Inside a rover's body, a set of slow gears stands up through a window in the electronics deck. Loose leads run all round and must never get into the teeth. Design the cover, and give the leads something to be laced to.

From the window's centre and the deck's top face, gears and bearing plates reach 35 mm to each side, 41 mm fore and aft, and 29 mm up. The window itself is 76 mm across and 84 mm long. The deck has two M3 threads, 46 mm to either side.

Other units begin 58 mm to the sides and 56 mm fore and aft. Leads cross 33.7 mm above the deck. The only forces are those of the leads. Two a year.

A closed box with feet and lacing slots would take several bends and joints in sheet. For two a year it is printed in PA12 powder as one piece. Nylon also insulates, should a lead chafe.

The room inside is 78 x 86 x 31 mm. That covers the window and leaves 2 mm or more round the gears. Walls and roof are 1.6 mm, enough for the pull of a few leads, and the top ends at 32.6 mm, under the crossing leads.

At both ends the roof runs 6 mm past the wall. Each of these eaves has six slots, 5 x 2 mm at 12 mm pitch, so that leads can be tied wherever they pass. Two feet, 2 mm thick, take the M3 screws outside the walls, where a key reaches them from above. They end 51 mm from the centre, clear of the neighbours.

CAD program (CadQuery, mm):

```python
"""Gear guard."""

import cadquery as cq

CLEAR = {2.5: 2.9, 3: 3.4, 4: 4.5, 5: 5.5}  # clearance holes, ISO 273 medium
GUARD, GUARD_WALL, GUARD_HOLES, GUARD_EAVE, GUARD_SLOT, GUARD_SLOT_PITCH = (78, 86, 31), 1.6, 92, 6, (5, 2), 12  # its room
GUARD_SCREWS = [(side * GUARD_HOLES / 2, 0) for side in (1, -1)]


def rounded(width, length, height, radius, z=0):
    """A block with rounded upright edges, standing on z."""
    return (
        cq.Workplane("XY", origin=(0, 0, z))
        .rect(width, length)
        .extrude(height)
        .edges("|Z")
        .fillet(radius)
    )


wide, long, high = GUARD
outside = wide + 2 * GUARD_WALL, long + 2 * GUARD_WALL

ears = (
    cq.Workplane("XY")
    .slot2D(GUARD_HOLES + 10, 10)
    .pushPoints(GUARD_SCREWS)
    .circle(CLEAR[3] / 2)
    .extrude(2)
)
roof = (
    rounded(outside[0], outside[1] + 2 * GUARD_EAVE, GUARD_WALL, 4, z=high)
    .faces(">Z")
    .workplane()
    .rarray(GUARD_SLOT_PITCH, outside[1] + GUARD_EAVE - 1, 6, 2)
    .rect(*GUARD_SLOT)
    .cutThruAll()
)
guard = (
    rounded(*outside, high, 4)
    .union(ears)
    .union(roof)
    .cut(rounded(wide, long, high, 4 - GUARD_WALL))
)

result = guard
```
